Between two end shields whose faces stand 65 mm apart, this body holds a servo motor's stator, a steel pack 55.1 mm across and 36.05 mm long whose front lies 15.95 mm behind the front face, against 3.8 Nm while it sheds about 61 W of winding heat at over 100 °C. The shields enter it by spigots of 54.97 mm, 4 mm deep in front and 3 behind, seal on 1 mm O-rings, and are tied by four M3 screws at x 26.5, y 16 and its quarter turns; a 2.8 mm wide key on the stator's front, on the -x side (left, seen from the front) and reaching radius 27.4 mm, must set its angle, with a moulding gate's stub opposite. On top, 30 mm above the axis, sit an 11 x 5 mm power socket (x 6, 59.4 mm back), an earth screw M3 (x 9, 53.3 back) and a hood's two M2 screws (x -4.3 and 16.3, 55.8 back), while M5 cap heads on a 70 mm circle need room at the corners. Yearly need: 30,000.

The section is the same along the whole length, so I extrude it in 6063-T6, saw it and bore it. Casting draft would eat into the flats, where only 2.5 mm of wall is left round a 55 mm bore.

The stator is shrunk in with 0.1 mm of interference. At 180 °C the bore opens by about 0.2 mm and the pack drops in. In service aluminium outgrows steel by about 0.054 mm, so roughly half the grip stays.

A band of 54 mm bore, 10 mm long, stops the pack. Two grooves in it come with the extrusion: one of 3 mm is for the key, and one of 2.4 mm clears the gate's stub but refuses the key. Their floors lie at radius 27.75 mm, because an extruded wall can stray by about 0.2 mm and the insulator that carries the key can sit 0.1 mm off centre on its pegs. At worst the key still has 0.05 mm; with floors at 27.45 mm, inside the 55 mm bore, it could foul by 0.25 mm and jam. The price is 2.25 mm of wall at the grooves, and a trace of them along the 55 mm bore. That is at most 0.5 mm deep and ends just short of the O-ring's centre line at radius 28 mm, so the ring's outer half still seals.

Each corner is cut back 10 mm with a 4.8 mm radius, which clears an 8.5 mm screw head by about 0.5 mm. The O-ring seats are 0.8 mm deep, for a squeeze of a fifth. Only 0.45 mm of land separates them from the tie holes, so those are drilled in a jig.

The part in CadQuery (millimetres):

```python
"""Housing. Its z = 0 is the front end; z points forward and y up.
STACK_Z, SOCKET_Z, LUG_AT and POWER_HOOD_AT give z from the motor's mounting face, which lies FLANGE_T further forward."""

from math import radians, tan
import cadquery as cq

FRAME = 60
FLANGE_T = 7
RELIEF, RELIEF_R, EDGE_R = 10, 4.8, 2  # the corners leave room for M5 mounting screws
HOUSING_L = 65
SCREW_OUT = 26.5
SCREW_SIDE = 16
M3_CLEAR = 3.4
TIES = [(SCREW_OUT, SCREW_SIDE), (-SCREW_SIDE, SCREW_OUT), (-SCREW_OUT, -SCREW_SIDE), (SCREW_SIDE, -SCREW_OUT)]
BORE_D = 55
FRONT_SPIGOT = 4
BAND_D, BAND_L, BORE_LEAD, STATOR_KEY_W, STATOR_KEY_ANGLE = 54, 10, (0.2, 0.6), 3, 180  # the stator stops on a band in the bore, and is clocked by a keyway in it
GATE_GROOVE_W = 2.4  # opposite that keyway and too narrow for the key: room for what is left of the end insulator's gate
GROOVE_FLOOR_R = 27.75  # as extruded: clears the key's 27.4 when the wall strays by 0.2 and the key by 0.1, and stays inside the O-ring's centre line
GLAND_DEPTH = 0.8
GLAND_W = 1.3
STATOR_SHEET = 0.35
STATOR_LAYERS = 103
STACK_Z = -59
STACK = STATOR_SHEET * STATOR_LAYERS
POWER_HOOD = (16, 19.5, 14, 26, 20, 10.3, -11, 7)
POWER_HOOD_AT = (6, FRAME / 2, -51.8)
SOCKET_Z = -66.4
SOCKET_SLOT = (11, 5, 1.5)
HOOD_TAP = 4.2
LUG_AT = (9, -60.3)


def slope(angle):
    return tan(radians(angle))


def body():
    """The motor's outline: a square with relieved corners."""
    inner = FRAME - 2 * RELIEF
    return (
        cq.Workplane("XY")
        .rect(FRAME, inner)
        .extrude(-HOUSING_L)
        .union(cq.Workplane("XY").rect(inner, FRAME).extrude(-HOUSING_L))
        .edges("|Z and (not (>X or <X or >Y or <Y))")
        .fillet(RELIEF_R)
        .edges("|Z and (>X or <X or >Y or <Y)")
        .fillet(EDGE_R)
    )


def tapped_hole(d, pitch, thread, drilled, at):
    """A blind hole that goes down from the motor's top and ends in a 140 degree point."""
    r, drill = d / 2, (d - pitch) / 2
    return (
        cq.Workplane("XY", origin=at)
        .polyline([(0, 0), (r, 0), (r, -thread), (drill, -thread), (drill, -drilled), (0, -drilled - drill * slope(20))])
        .close()
        .revolve(360, (0, 0, 0), (0, 1, 0))
    )


def hood_screws(hood, at):
    """Where a hood's two screws stand, as the motor's x and z."""
    return [(at[0] + side * hood[5], at[2] + hood[6]) for side in (-1, 1)]


def seal_seat(bore):
    """At a bore's mouth, z = 0: the seat of an O-ring, and the lead-in under it."""
    r = bore / 2
    return [(r + GLAND_W, 0), (r + GLAND_W, -GLAND_DEPTH), (r + BORE_LEAD[0], -GLAND_DEPTH), (r, -GLAND_DEPTH - BORE_LEAD[1])]


BAND_GROOVES = [(GATE_GROOVE_W, STATOR_KEY_ANGLE - 180), (STATOR_KEY_W, STATOR_KEY_ANGLE)]


def housing_bore():
    """From the rear end to the front spigot's seat, as (radius, z)."""
    bore, band, stop = BORE_D / 2, BAND_D / 2, STACK_Z + STACK + FLANGE_T
    return [*[(r, -HOUSING_L - z) for r, z in seal_seat(BORE_D)], (bore, stop), (band, stop), (band, stop + BAND_L), (bore, -FRONT_SPIGOT - 0.8)]


part = body()
for width, angle in BAND_GROOVES:
    groove = (
        cq.Workplane("XY")
        .center(GROOVE_FLOOR_R / 2, 0)
        .rect(GROOVE_FLOOR_R, width)
        .extrude(-HOUSING_L)
        .rotate((0, 0, 0), (0, 0, 1), angle)
    )
    part = part.cut(groove)

bore = (
    cq.Workplane("XZ")
    .polyline([(0, -HOUSING_L), *housing_bore(), *seal_seat(BORE_D)[::-1], (0, 0)])
    .close()
    .revolve(360, (0, 0, 0), (0, 1, 0))
)
part = part.cut(bore)
part = part.copyWorkplane(cq.Workplane("XY")).pushPoints(TIES).hole(M3_CLEAR)

socket_l, socket_w, socket_r = SOCKET_SLOT
socket = (
    cq.Workplane("ZX", origin=(POWER_HOOD_AT[0], FRAME / 2, SOCKET_Z + FLANGE_T))
    .rect(socket_w, socket_l)
    .extrude(-6)
    .edges("|Y")
    .fillet(socket_r)
)
part = part.cut(socket)

near, far = ((x, z + FLANGE_T) for x, z in hood_screws(POWER_HOOD, POWER_HOOD_AT))
top = cq.Workplane("ZX", origin=(0, FRAME / 2, 0))
part = part.copyWorkplane(top).pushPoints([(LUG_AT[1] + FLANGE_T, LUG_AT[0])]).hole(3, 6)
part = part.copyWorkplane(top).pushPoints([(near[1], near[0])]).hole(2, HOOD_TAP)
part = part.cut(tapped_hole(2, 0.4, HOOD_TAP, HOOD_TAP + 0.8, (far[0], FRAME / 2, far[1])))

result = part
```
